The cabinet's floor closes the bottom of the frame round a removable gland plate. Single-core cables for three circuits of up to 2,500 A come up through that plate.

Take the middle of the floor as datum. The bottom frame members leave a space 916 wide and 725 deep, and their inner faces are 20 high. The gland plate is 3 mm aluminium, 750 x 560, and lies on top, on a 2 mm gasket. It has twelve 6 mm holes: at 365 left and right, 90 and 270 to front and rear; and at 120 left and right, 270 to front and rear. The copper bars above, to which the cables rise, reach from 124 left to 354 right, and from 228 in front to 223 behind.

The cables are held by rails of their own, so the floor carries only the 3.4 kg plate and its glands. Installers' hands work round the opening. Indoors, IP54. We build 100 cabinets a year, with one floor each.

Steel must not close round a single core, or its field would heat the steel. All cables therefore pass through one opening, where the currents of each circuit cancel. It is 710 x 520, which takes in the whole area under the bars, so the cables can rise straight.

That leaves a land 20 mm wide under the gland plate on all sides. The twelve 4.4 mm pilots for 5.5 tapping screws run down its middle, at most 245 mm apart, to keep the gasket pressed.

The floor is laser cut from 1.5 mm DC01 and folded up 20 mm on all four edges. The folds lie flat against the members' inner faces, where they are welded, and stiffen the rim of about 103 mm that is left round the opening. The corners are notched so that the four folds don't meet. The opening has 10 mm corner radii, and the cut edges are broken by 0.3 mm for the installers' hands. It is powder coated with the frame.

Folded and welded in only so far, the floor would miss IP54: each corner notch leaves a hole of 3 x 3 mm to the outside, and the seam between the folds and the members is open wherever it isn't welded. Before coating, the four notches are therefore welded shut, and the whole seam is filled from below with a sealant that stands the oven. Both are finished flush with the underside, as the cabinet's feet are bolted on under the corners. Sealed only from above, the seam would still leak through the rows of holes in the members' inner faces.

CAD program (FreeCAD, mm):

```python
"""Floor."""

import math

import FreeCAD as App
import Part
from FreeCAD import Vector

EDGE_BREAK = 0.3  # brushed onto the cut edges that a hand meets, where the sheet is too large to tumble
WIDTH = 1016
DEPTH = 825
SHEET = 1.5
PROFILE, RETURN = 50, 20  # folded section
PILOT = 4.4
GLAND_OPENING = (710, 520)
GLAND_OPENING_R = 10
GLAND_SCREWS = [(x, y) for x in (-365, -120, 120, 365) for y in (-270, -90, 90, 270) if abs(x) == 365 or abs(y) == 270]


def channel(width, lip, thick, y):
    """The section of bent sheet, open upwards, across the given y."""
    half = width / 2
    radius = 2 * thick  # outside the bend
    bend = half - radius

    def line(x1, z1, x2, z2):
        return Part.makeLine(Vector(x1, y, z1), Vector(x2, y, z2))

    def arc(side, r):
        d = r * math.sqrt(0.5)
        return Part.Arc(
            Vector(side * (bend + r), y, radius),
            Vector(side * (bend + d), y, radius - d),
            Vector(side * bend, y, radius - r),
        ).toShape()

    edges = [
        line(-half, lip, -half, radius),
        arc(-1, radius),
        line(-bend, 0, bend, 0),
        arc(1, radius),
        line(half, radius, half, lip),
        line(half, lip, half - thick, lip),
        line(half - thick, lip, half - thick, radius),
        arc(1, thick),
        line(bend, thick, -bend, thick),
        arc(-1, thick),
        line(-half + thick, radius, -half + thick, lip),
        line(-half + thick, lip, -half, lip),
    ]
    return Part.Face(Part.Wire(edges))


def strip(width, lip, thick, length):
    """A length of folded sheet along y; its cut edges are broken."""
    body = channel(width, lip, thick, -length / 2).extrude(Vector(0, length, 0))
    cuts = [
        e for e in body.Edges
        if (abs(abs(e.CenterOfMass.y) - length / 2) < 0.01 or abs(e.CenterOfMass.z - lip) < 0.01)
        and abs(e.Length - thick) > 0.01
    ]
    return body.makeChamfer(EDGE_BREAK, cuts)


def tray(length, width, lip, thick):
    """Sheet on z = 0 with four edges folded up, and a relief at each corner."""
    ends = strip(length, lip, thick, width - 4 * thick)
    sides = strip(width, lip, thick, length - 4 * thick).rotated(Vector(0, 0, 0), Vector(0, 0, 1), 90)
    return ends.fuse(sides).removeSplitter()


SKIN = (-SHEET - 0.5, SHEET + 0.5)

# In the frame, its corner reliefs are welded shut and its seam is sealed from below, both flush, before coating
floor = tray(WIDTH - 2 * PROFILE, DEPTH - 2 * PROFILE, RETURN, SHEET)

length, width = GLAND_OPENING
opening = Part.makeBox(length, width, SKIN[1] - SKIN[0], Vector(-length / 2, -width / 2, SKIN[0]))
corners = [e for e in opening.Edges if abs(e.CenterOfMass.z) < 0.01]
floor = floor.cut(opening.makeFillet(GLAND_OPENING_R, corners))

# both rims of the opening
rims = [
    e for e in floor.Edges
    if abs(e.CenterOfMass.x) < length / 2 + 0.01
    and abs(e.CenterOfMass.y) < width / 2 + 0.01
    and min(abs(e.CenterOfMass.z), abs(e.CenterOfMass.z - SHEET)) < 0.01
]
floor = floor.makeChamfer(EDGE_BREAK, rims)

holes = [Part.makeCylinder(PILOT / 2, SKIN[1] - SKIN[0], Vector(x, y, SKIN[0])) for x, y in GLAND_SCREWS]
result = floor.cut(holes)
Part.show(result)
```
